To tension a toothed belt, a ball bearing used as an idler, 19 mm across with a 6 mm bore, is pushed up against the belt's back. Two fixed standoffs with M4 threads stand one above the other, 12 mm apart; with the lower as datum, the idler's axis lies 53.6 mm up and 6.5 mm to the left, and must adjust from 8 mm lower to 1.5 mm higher. The idler's middle is 7 mm behind the part's rear face. A wall 9 mm left of the standoffs rises to 6 mm above the lower one. The belt climbs to the idler at about 35° from a pulley close by on the right and leaves almost level, so it presses down with about 60 N and to the left with about 18 N. One goes into each engraver, 300 a year.

The arm slides straight up on its two screws, so one slot serves both, and two screws in it stop the arm from turning. The slot is 5 mm wide and 26.5 mm long: the 12 mm between screws, 9.5 mm of travel and its round ends.

The foot is 13 mm wide and clears the wall by 2.5 mm. Above the wall the arm cranks 6.5 mm to the left, to the idler. Its head takes an M6 thread, with 3.5 mm of metal beside it.

It is laser-cut from 6 mm 6061 aluminium and anodised; only the thread needs a further step. The belt acts 10 mm from the plate's middle, which makes 600 N mm. Beside the slot 8 mm of width remains, so this bending gives 600 / (8 x 6²/6) = 12.5 MPa. Sideways, 60 N at 6.5 mm and 18 N at 41.6 mm above the upper screw make 1140 N mm, which adds 1140 / (6 x (13³ - 5³) / (6 x 13)) = 7.2 MPa, and the direct load adds 60 / (8 x 6) = 1.3 MPa. Together that is 21 MPa; 6061-T6 yields at about 240 MPa. The inner corners have 10 mm radii.

CAD program (CadQuery, mm):

```python
"""Idler arm. x points right, y to the rear and z up; the lower standoff is at x = 205, z = 166, and the front face at y = 0."""

import cadquery as cq

PLATE_T = 6
IDLER_AT = (198.5, 219.6)
IDLER_BORE = 6
IDLER_POSTS = [(205, 166), (205, 178)]
IDLER_TRAVEL = (-8, 1.5)
IDLER_ARM_W = 13

((x, low), (_, high)), (u, v), (down, up), half = IDLER_POSTS, IDLER_AT, IDLER_TRAVEL, IDLER_ARM_W / 2
start, end = low - up, high - down  # of the slot

arm = (
    cq.Workplane("XZ")
    .polyline([(x - half, start - half), (x + half, start - half), (x + half, end + half), (u + half, v - half),
               (u + half, v + half), (u - half, v + half), (u - half, v - half), (x - half, end + half)])
    .close()
    .extrude(-PLATE_T)
)
arm = arm.edges("|Y").edges("not(<Z or >Z)").fillet(10)
arm = arm.edges("|Y and <Z").fillet(3)
arm = arm.edges("|Y and >Z").fillet(5)

slot = cq.Workplane("XZ").pushPoints([(x, (start + end) / 2)]).slot2D(end - start + 5, 5, 90).extrude(-PLATE_T)
bore = cq.Workplane("XZ").pushPoints([(u, v)]).circle(IDLER_BORE / 2).extrude(-PLATE_T)  # M6

result = arm.cut(slot).cut(bore)
```
